- Sets the distance between two ring-shaped electromagnets that hold a pump rotor's height.
- The magnets' flat steel faces are 98 mm in diameter and look at each other. Four M5 screws at radius 44 mm, 90° apart, pass through the lower magnet and this part and pull the stack together.
- Between the faces turns a steel disc, 76 mm in diameter and 8 mm thick, at 27,000 rpm. It needs a gap of 0.5 mm above and below.
- Without power the disc can move 0.25 mm sideways and 0.2 mm up or down. It must touch neither magnet nor spacer.
- Each magnet should pull on its own side of the disc only.
- Surroundings: purge nitrogen at about 70 °C, corrosive gas if the purge fails.
- Taken out and refitted at bearing changes.
- 500 are needed each year.

Height is what matters in this ring: 8 + 2 × 0.5 = 9 mm. Any error goes straight into the magnetic gaps, so after turning from tube both faces are ground to size.

The material must not be magnetic. A mild steel ring would join the two magnets' outer rims, so that each coil also drove flux through the other magnet. It would also pull the disc's edge sideways. Stainless 304 avoids both and needs no plating against the gas.

The outside follows the magnets' 98 mm. The 79 mm bore leaves 1.5 mm round the disc, six times what the disc can move. That makes a wall of 9.5 mm, enough for the four 5.5 mm screw holes with at least 1.75 mm of metal beside them.

The clamped area is about 2,550 mm². Even 5 kN from each screw would press only 20,000/2,550 = 8 MPa, so tightening hardly changes the gaps.

The part in CadQuery (millimetres):

```python
"""Yoke spacer."""

import cadquery as cq

CLEAR = {3: 3.4, 4: 4.5, 5: 5.5, 6: 6.6, 8: 9, 10: 11, 12: 13}

AXIAL_GAP = 0.5
DISC_T = 8
COLUMN_Z = 88
FOOT_T = 8
YOKE_R = 49
YOKE_H = 19
YOKE_SPACER_R = 39.5
YOKE_TOP = COLUMN_Z - FOOT_T
YOKE_Z = YOKE_TOP - YOKE_H
DISC_Z = YOKE_Z - AXIAL_GAP - DISC_T
YOKE_SPACER_Z = DISC_Z - AXIAL_GAP
YOKE_SCREW_M = 5
YOKE_SCREW_R = 44
YOKE_SCREW_COUNT = 4
YOKE_SCREW_START = 45


def make_ring(inner, outer, height):
    return cq.Workplane("XY").circle(outer).circle(inner).extrude(height)


spacer = (
    make_ring(YOKE_SPACER_R, YOKE_R, YOKE_Z - YOKE_SPACER_Z)
    .faces(">Z")
    .workplane(origin=(0, 0, 0))
    .polarArray(YOKE_SCREW_R, YOKE_SCREW_START, 360, YOKE_SCREW_COUNT)
    .hole(CLEAR[YOKE_SCREW_M])
)

result = spacer
```
